A 6.5 kg drone battery is dropped into its bay by hand and must stand in the same place every time. Design its support.

Datum: the middle of the surface that it stands on, x sideways, y forward, z up. The bay's side walls are 276 mm apart at z = 143 and open 2° each toward the top. They have M4 threads at z = 163, y = 8 and -22; below z = 143 there is no wall ahead of y = 5, and below z = 100 none at all.

The battery's base is 234 x 90 mm. Under it stand four cones, 9.4 mm across at the root and 7 mm long, at x = ±105, y = ±13; use them to centre it. Ribs on its ends, at y = ±30, slide down your part. A level sensor is stuck to the underside between x = -23 and 3, from y = 15 forward. A hose's tie mount, 12 mm square, is stuck to the outside of your part on each side, at y = 0, z = 71.

A tank stands 56 mm ahead, and the bay ends 50 mm behind. Allow 2 g, in the wet. 20,000 a year.

The walls end well above the battery's base, so the support has to hang. A single U-shaped strap of 2 mm 5052-H32 does it, blanked, pierced and bent with 4 mm radii. Its uprights lean 2° to lie flat on the walls, and that taper also guides the battery in.

At 2 g each upright carries 64 N. The stiff battery bears near its ends, about 19 mm from the uprights, so the floor bends with only 1.2 N m. Beside its windows 34 mm of width remains, and the stress there is about 54 MPa.

The strap is 70 mm wide, so the ribs at ±30 run on solid metal. Two windows in the floor, 70 x 36 mm, save weight and locate the battery: its cones drop into their outer corners with 0.3 mm to spare. The floor between them stays whole for the sensor. Each upright has two slots, 120 x 18 mm, placed between the ribs' tracks; the 12 mm strip between them takes the tie mount.

The model, in CadQuery:

```python
"""Battery tray. The brief's datum, the middle of the floor's upper face, is at (0, 0, 349) here."""

from math import cos, radians, sin, tan
import cadquery as cq

BOTH = (1, -1)
CLEAR = {3: 3.4, 4: 4.5, 5: 5.5}


def slope(angle):
    return tan(radians(angle))


DIHEDRAL = 2
RIM_Z = 492
BAY_X = 138  # from the middle to an upright's outer face at z = RIM_Z
SHEET_T, BEND_R = 2, 4
FLOOR, TOP, WIDTH = 349, 522, 70
LEAN_SIN, LEAN_COS = sin(radians(DIHEDRAL)), cos(radians(DIHEDRAL))

# Centre line of an upright at z = RIM_Z, and the centre of the bend at its foot
MIDDLE = BAY_X - SHEET_T / 2
BEND_X = (
    MIDDLE
    - SHEET_T / 2 / LEAN_COS
    + (FLOOR - RIM_Z) * slope(DIHEDRAL)
    - BEND_R * slope((90 - DIHEDRAL) / 2)
)
BEND_Z = FLOOR + BEND_R


def on_strap(s, z):
    """A workplane 1 mm outside an upright, facing inwards: x along the slope, y along the tray's width."""
    origin = (s * (BAY_X + (z - RIM_Z) * slope(DIHEDRAL)), 0, z)
    plane = cq.Plane(origin, xDir=(LEAN_SIN, 0, s * LEAN_COS), normal=(-s * LEAN_COS, 0, LEAN_SIN))
    return cq.Workplane(plane).workplane(offset=-1)


def bend(s, radius, angle):
    """A point on the bend at the foot of an upright."""
    return (s * (BEND_X + radius * cos(radians(angle))), BEND_Z + radius * sin(radians(angle)))


def tip(s, t):
    """The top end of an upright, t outwards from its centre line."""
    return (s * (MIDDLE + (TOP - RIM_Z) * slope(DIHEDRAL) + t * LEAN_COS), TOP - t * LEAN_SIN)


# Bent sheet
outer, inner = BEND_R + SHEET_T, BEND_R
start, end = -90, -DIHEDRAL
mid = (start + end) / 2

tray = (
    cq.Workplane("XZ", origin=(0, WIDTH / 2, 0))
    .moveTo(*bend(1, outer, start))
    .threePointArc(bend(1, outer, mid), bend(1, outer, end))
    .lineTo(*tip(1, SHEET_T / 2))
    .lineTo(*tip(1, -SHEET_T / 2))
    .lineTo(*bend(1, inner, end))
    .threePointArc(bend(1, inner, mid), bend(1, inner, start))
    .lineTo(*bend(-1, inner, start))
    .threePointArc(bend(-1, inner, mid), bend(-1, inner, end))
    .lineTo(*tip(-1, -SHEET_T / 2))
    .lineTo(*tip(-1, SHEET_T / 2))
    .lineTo(*bend(-1, outer, end))
    .threePointArc(bend(-1, outer, mid), bend(-1, outer, start))
    .close()
    .extrude(WIDTH)
)

# Windows in the floor and the uprights
floor_windows = cq.Sketch().rarray(150, 1, 2, 1).rect(70, 36).reset().vertices().fillet(5)
strap_windows = cq.Sketch().rarray(1, 30, 1, 2).rect(120, 18).reset().vertices().fillet(5)

tray = tray.cut(
    cq.Workplane("XY", origin=(0, 0, FLOOR - SHEET_T - 1)).placeSketch(floor_windows).extrude(SHEET_T + 2)
)
for s in BOTH:
    tray = tray.cut(on_strap(s, 425).placeSketch(strap_windows).extrude(SHEET_T + 2))

    # Strap bolts
    tray = tray.cut(
        on_strap(s, 512)
        .pushPoints([(0, 8), (0, -22)])
        .circle(CLEAR[4] / 2)
        .extrude(SHEET_T + 2)
    )

result = tray
```
